- Joins a gearmotor's shaft to a wheel and carries that wheel overhung.
- Datum: gearbox face, distances outward along the axis.
- Shaft: 4 mm across, 12.5 long, with a flat (3.5 mm over it) from 4.5 to the tip. A fixed boss round it ends at 2.5. Screw heads beside it leave a radius of 5.7 mm free up to 3.9.
- Wheel hub: hexagon socket, 12.2 mm across flats and 6 deep, whose floor sits at 38.5. An M4 screw comes through the hub and reaches 8.2 mm further in.
- Torque 0.39 N m continuous, 0.47 peak, both ways.
- It must release from the shaft with a cross-head driver, passed down between the body wall at 1.5 and the tyre at 15.5.
- Dry, dusty, shaken. 8,000 a year.

The hexagon decides the stock: 12 mm hexagon brass bar, which cuts freely and takes threads well. I saw it, turn it from both ends, cross-drill it and nickel plate it. Seven millimetres stay hexagonal, one more than the socket's depth, so the hub seats on the end face. The rest is turned to 10 mm, which clears the screw heads by 0.7 mm.

It is 35 mm long and starts at 3.5, 1 mm clear of the boss. The 4.03 mm bore is 11 mm deep and takes 9 mm of shaft.

One M3 screw bears on the flat. It sits 5 mm from the inner end, which is 8.5 from the gearbox: the middle of the flat, and also the middle of the gap for the driver. Tightened to 0.5 N m it presses with about 830 N. Its tip, 2.3 mm across, then resists about 0.95 N m, twice the peak.

The outer end is threaded M4 for 11 mm, so the wheel's screw cannot bottom.

The model, in CadQuery:

```python
"""Coupler. Its inner end lies on z = 0, which is 3.5 from the gearbox face, and z runs outward."""

import math
import cadquery as cq

COUPLER_D = 10
COUPLER_L = 35
HEX_AF, HEX_L = 12, 7  # the 12 mm hexagon of model car wheels
COUPLER_BORE, COUPLER_BORE_L = 4.03, 11
COUPLER_TAP_L, COUPLER_DRILL_L, M4_DRILL = 11, 14, 3.3
SET_SCREW_Z = 5
COUPLER_EDGE = 0.5
DRAFT = 1


def lean(height, angle=DRAFT):
    return height * math.tan(math.radians(angle))


corner, edge = HEX_AF / math.sqrt(3), COUPLER_EDGE
bore_point, drill_point = COUPLER_BORE_L + lean(COUPLER_BORE / 2, 31), COUPLER_L - COUPLER_DRILL_L - lean(M4_DRILL / 2, 31)
profile = [
    (COUPLER_BORE / 2 + edge, 0), (COUPLER_D / 2 - edge, 0), (COUPLER_D / 2, edge), (COUPLER_D / 2, COUPLER_L - HEX_L),
    (corner + edge, COUPLER_L - HEX_L), (corner + edge, COUPLER_L - corner - 2 * edge + HEX_AF / 2), (HEX_AF / 2 - edge, COUPLER_L),
    (2 + edge / 2, COUPLER_L), (2, COUPLER_L - edge / 2), (2, COUPLER_L - COUPLER_TAP_L), (M4_DRILL / 2, COUPLER_L - COUPLER_TAP_L),
    (M4_DRILL / 2, COUPLER_L - COUPLER_DRILL_L), (0, drill_point), (0, bore_point), (COUPLER_BORE / 2, COUPLER_BORE_L),
    (COUPLER_BORE / 2, edge),
]
hexagon = cq.Workplane("XY").polygon(6, 2 * corner).extrude(COUPLER_L)
set_screw = cq.Workplane("YZ", origin=(0, 0, SET_SCREW_Z)).circle(1.5).extrude(COUPLER_D)  # M3

coupler = (
    cq.Workplane("XZ")
    .polyline(profile)
    .close()
    .revolve(360, (0, 0), (0, 1))
    .intersect(hexagon)
    .cut(set_screw)
)

result = coupler
```
